Two 240 V windings of a transformer coil lie one over the other and may be joined in series for 480 V; this part insulates them from each other and keeps the outer one's end turns from slipping. Measured about the coil's axis and mid-length, the inner winding is 130.4 × 73 mm outside with 8.5 mm corners, both windings are 68 mm long, and the bobbin's cheeks stand 80.2 mm apart. The outer winding is 5.2 mm thick, and its sleeved wire ends leave at both ends of the coil, on one of its two short sides, 22 mm above the axis. The coil is varnished, potted and runs in class 180; 3,000 are needed a year.

Heat and voltage point to aramid paper, wound straight on to the inner winding from the roll, so no separate piece has to be fitted. A build of 0.3 mm stands several kilovolts, far above 480 V, and takes little room from the copper.

The paper is 80 mm wide, nearly cheek to cheek, so it covers the windings' ends with 6 mm to spare on each side. On those edges I build up margin strips 6 mm wide and 5.2 mm high, level with the outer winding. They form a trough that holds its end turns against the forces of a short circuit.

Each strip has a 10 mm gap centred 22 mm above the axis, on the side where the wire ends leave. The sleeved wire passes out there without climbing over the strip, which would make a bump under the next layer.

CAD program (FreeCAD, mm):

```python
"""Primary interlayer."""

import FreeCAD as App
import Part
from FreeCAD import Vector

TONGUE = 57
STACK = 114
SHIM_T = 0.5
BORE_X, BORE_Y = STACK + 2 * SHIM_T, TONGUE + 0.6  # EI bobbin; the stack scatters more than the stamped tongue
BOBBIN_WALL = 2.2
BOBBIN_R = 3
TUBE_X, TUBE_Y = BORE_X + 2 * BOBBIN_WALL, BORE_Y + 2 * BOBBIN_WALL
CHEEK_X = 170
CHEEK_Y = 113
TAIL_YS, TAIL_GAP = (10, 22), 10  # where the inner and the outer windings' tails come out, above the coil's axis
PAPER_L, WINDING_L = 80, 68  # margin strips on the papers fill the difference
BUILD = {"Tube wrap": 0.3, "Inner primary": 5.2, "Primary interlayer": 0.3, "Outer primary": 5.2, "Barrier": 1,
         "Inner secondary": 4.2, "Secondary interlayer": 0.3, "Outer secondary": 4.2, "Outer wrap": 0.5}  # the window leaves a fifth more for bulge
EXITS = {"Inner primary": (1, 0), "Outer primary": (1, 1), "Inner secondary": (-1, 0), "Outer secondary": (-1, 1)}  # side of the core, inner or outer


def build_under(name):
    """Thickness of all that is wound before this layer."""
    return sum(list(BUILD.values())[:list(BUILD).index(name)])


def coil_section(build):
    x, y = TUBE_X / 2 + build, TUBE_Y / 2 + build
    r = BOBBIN_R + build
    up = Vector(0, 0, 1)
    return Part.Face(Part.Wire([
        Part.makeLine(Vector(x, r - y, 0), Vector(x, y - r, 0)),
        Part.makeCircle(r, Vector(x - r, y - r, 0), up, 0, 90),
        Part.makeLine(Vector(x - r, y, 0), Vector(r - x, y, 0)),
        Part.makeCircle(r, Vector(r - x, y - r, 0), up, 90, 180),
        Part.makeLine(Vector(-x, y - r, 0), Vector(-x, r - y, 0)),
        Part.makeCircle(r, Vector(r - x, r - y, 0), up, 180, 270),
        Part.makeLine(Vector(r - x, -y, 0), Vector(x - r, -y, 0)),
        Part.makeCircle(r, Vector(x - r, r - y, 0), up, 270, 360),
    ]))


def layer(name, length):
    outside = coil_section(build_under(name) + BUILD[name]).extrude(Vector(0, 0, length))
    inside = coil_section(build_under(name)).extrude(Vector(0, 0, length))
    return outside.cut(inside).translated(Vector(0, 0, -length / 2))


name = "Primary interlayer"
winding = "Outer primary"
length = PAPER_L

side, outer = EXITS[winding]
paper = layer(winding, length)
paper = paper.cut(Part.makeBox(CHEEK_X, CHEEK_Y, WINDING_L, Vector(-CHEEK_X / 2, -CHEEK_Y / 2, -WINDING_L / 2)))
paper = paper.cut(Part.makeBox(CHEEK_X / 2, TAIL_GAP, length,
                               Vector(side * CHEEK_X / 4 - CHEEK_X / 4, TAIL_YS[outer] - TAIL_GAP / 2, -length / 2)))
paper = paper.fuse(layer(name, length)).removeSplitter()

result = paper
Part.show(result)
```
